- Holds the left end of a standard servo lying on its side on a plywood deck.
- Datum: servo's mid-length, deck's front edge, deck's top.
- Case end: up to 20 mm out, from 5.7 mm back.
- Lug: 11.7 to 14.2 mm back, reaching 27 mm out. On its front a gusset falls from 4 mm high at 19.6 mm out to 0.5 mm at the tip.
- Hold-down strap: its underside is 18.9 mm up at 25.25 mm out and 16.8 mm back, and falls outward at 8°. A 2.9 mm tapping screw there enters 10.7 mm.
- Dowels, 2 mm, 24.5 mm out: at 4.5 mm back, standing 4.5 mm up; at 22 mm back, standing 8.5 mm up.
- Deck ends 33 mm out.
- Loads: 40 N from the case end, 20 N from the lug, 30 N up from the screw.
- Thinnest deep cutter: 3 mm. 2,000 a year, no mould money.

With no money for a mould, everything that locates the servo goes into one outline that a router cuts straight down through PVC slab. PVC has no grain to split, which matters because only 1.35 mm stands between the screw's pilot and the lug's slot.

The rear jaw stands 20.05 mm out, just clear of a 40 mm case. At 40 N over 11.5 × 18.9 mm it bears 0.2 MPa. The slot follows lug and gusset with 0.1 mm of play on each side and ends in a 1.65 mm radius, so the 3 mm cutter fits. The outer end bulges to 32 mm and leaves 3.1 mm of wall beyond the slot.

The top is cut at 8° as the strap's seat. Square to it goes a 2.3 mm pilot, 12.5 mm deep. Two dowel holes from below, 5 and 9 mm deep, leave 0.5 mm above each dowel.

CAD program (CadQuery, mm):

```python
"""Left block."""

import math
import cadquery as cq

PLATE_T = 1.5
RIB_H = 13.5
PLATE_TOP = RIB_H + PLATE_T
BLOCK_H = 19  # its top falls away outward, as the strap's seat
BLOCK_FRONT, BLOCK_BACK, BLOCK_SWEEP = 1.6, 25.8, 1  # y of its faces, and how far they lean in
BLOCK_CORNER_X, BLOCK_END_X, BLOCK_R = 30.2, 32, 2
FRONT_JAW_X = 22
POCKET_L = 40.1  # between the rear jaws, for a standard 40 x 20 servo
REAR_JAW_X = POCKET_L / 2
SLOT_X, SLOT_R, SLOT_PLAY = 27.2, 1.65, 0.1  # round end of the lug's slot, and the play before and behind the lug
BLOCK_EDGE = 0.3
PILOT_D, PILOT_DEPTH = 2.3, 12.5
DOWEL_L = 10
DOWEL_HOLE = 2.05
DOWEL_ROOM = 0.5
DOWEL_X, DOWEL_YS, DOWEL_IN_RIB = 24.5, (4.5, 22), 4  # two place each block; the front one goes on into the rib
STRAP_Y = 16.8
STRAP_BOW_R, SEAT_ANGLE = 160, 8  # cut flat; its screws bow it over the servo until its ends lie on the blocks
STRAP_PITCH = 50.5
CASE_L = 39.8
CASE_W = 19.8
CASE_R = 1.5
SERVO_BACK_Y = 40.7
UPPER_SEAM = 26.5
LUG_SPAN = 54
LUG_T = 2.5
GUSSET_H, GUSSET_ROOT_X = (4, 0.5), 19.6  # at the case and at the lug's tip


def slope(degrees):
    return math.tan(math.radians(degrees))


DOWEL_ZS = (RIB_H - DOWEL_IN_RIB, RIB_H)  # lower ends of the front and the rear dowels
DOWEL_DEPTHS = [z + DOWEL_L + DOWEL_ROOM - PLATE_TOP for z in DOWEL_ZS]  # of their holes in a block
BOW_END = STRAP_BOW_R * math.sin(math.radians(SEAT_ANGLE))  # the strap is straight from here outward


def bow(x):
    """How far the strap has dropped at x."""
    return STRAP_BOW_R - math.sqrt(STRAP_BOW_R**2 - min(x, BOW_END) ** 2) + max(x - BOW_END, 0) * slope(SEAT_ANGLE)


STRAP_Z = PLATE_TOP + CASE_W + bow(CASE_L / 2 - CASE_R)  # under its crown
SEAT_H = STRAP_Z - bow(STRAP_PITCH / 2) - PLATE_TOP  # a block's height at the screw


def seat(side, y, z):
    """The plane in which an end of the strap lies, with its origin at the screw."""
    angle = math.radians(side * SEAT_ANGLE)
    return cq.Plane(
        origin=(side * STRAP_PITCH / 2, y, z),
        xDir=(math.cos(angle), 0, -math.sin(angle)),
        normal=(math.sin(angle), 0, math.cos(angle)),
    )


def block_outline(side):
    """Plan of a block: two jaws, and between them the slot for a lug. Its front wall follows the lug's gusset."""
    slot_back = SERVO_BACK_Y - UPPER_SEAM + SLOT_PLAY
    slot_front = slot_back - 2 * SLOT_R
    rake = (GUSSET_H[0] - GUSSET_H[1]) / (LUG_SPAN / 2 - GUSSET_ROOT_X)
    mouth = SERVO_BACK_Y - UPPER_SEAM - LUG_T - GUSSET_H[0] + rake * (FRONT_JAW_X - GUSSET_ROOT_X) - SLOT_PLAY
    return (
        cq.Workplane("XY")
        .moveTo(side * SLOT_X, slot_back)
        .lineTo(side * REAR_JAW_X, slot_back)
        .lineTo(side * REAR_JAW_X, BLOCK_BACK)
        .lineTo(side * BLOCK_CORNER_X, BLOCK_BACK - BLOCK_SWEEP)
        .threePointArc(
            (side * BLOCK_END_X, (BLOCK_FRONT + BLOCK_BACK) / 2),
            (side * BLOCK_CORNER_X, BLOCK_FRONT + BLOCK_SWEEP),
        )
        .lineTo(side * FRONT_JAW_X, BLOCK_FRONT)
        .lineTo(side * FRONT_JAW_X, mouth)
        .lineTo(side * (FRONT_JAW_X + (slot_front - mouth) / rake), slot_front)
        .lineTo(side * SLOT_X, slot_front)
        .threePointArc((side * (SLOT_X + SLOT_R), slot_back - SLOT_R), (side * SLOT_X, slot_back))
        .close()
    )


side = -1

bevel = seat(side, STRAP_Y, SEAT_H)
ridge_x = side * (STRAP_PITCH / 2 - (BLOCK_H - SEAT_H) / slope(SEAT_ANGLE))  # where the flat top meets the seat

part = block_outline(side).extrude(BLOCK_H).edges("|Z").edges("<X").fillet(BLOCK_R)
part = part.cut(cq.Workplane(bevel).rect(100, 100).extrude(BLOCK_H))

# the rim of the top, without the ridge
part = (
    part.edges()
    .filter(lambda e: e.Center().z > PLATE_TOP and abs(e.Center().x - ridge_x) > 0.01)
    .chamfer(BLOCK_EDGE)
)

part = part.cut(cq.Workplane(bevel).circle(PILOT_D / 2).extrude(-PILOT_DEPTH))
for y, depth in zip(DOWEL_YS, DOWEL_DEPTHS):
    part = part.cut(cq.Workplane("XY").center(side * DOWEL_X, y).circle(DOWEL_HOLE / 2).extrude(depth))

result = part
```
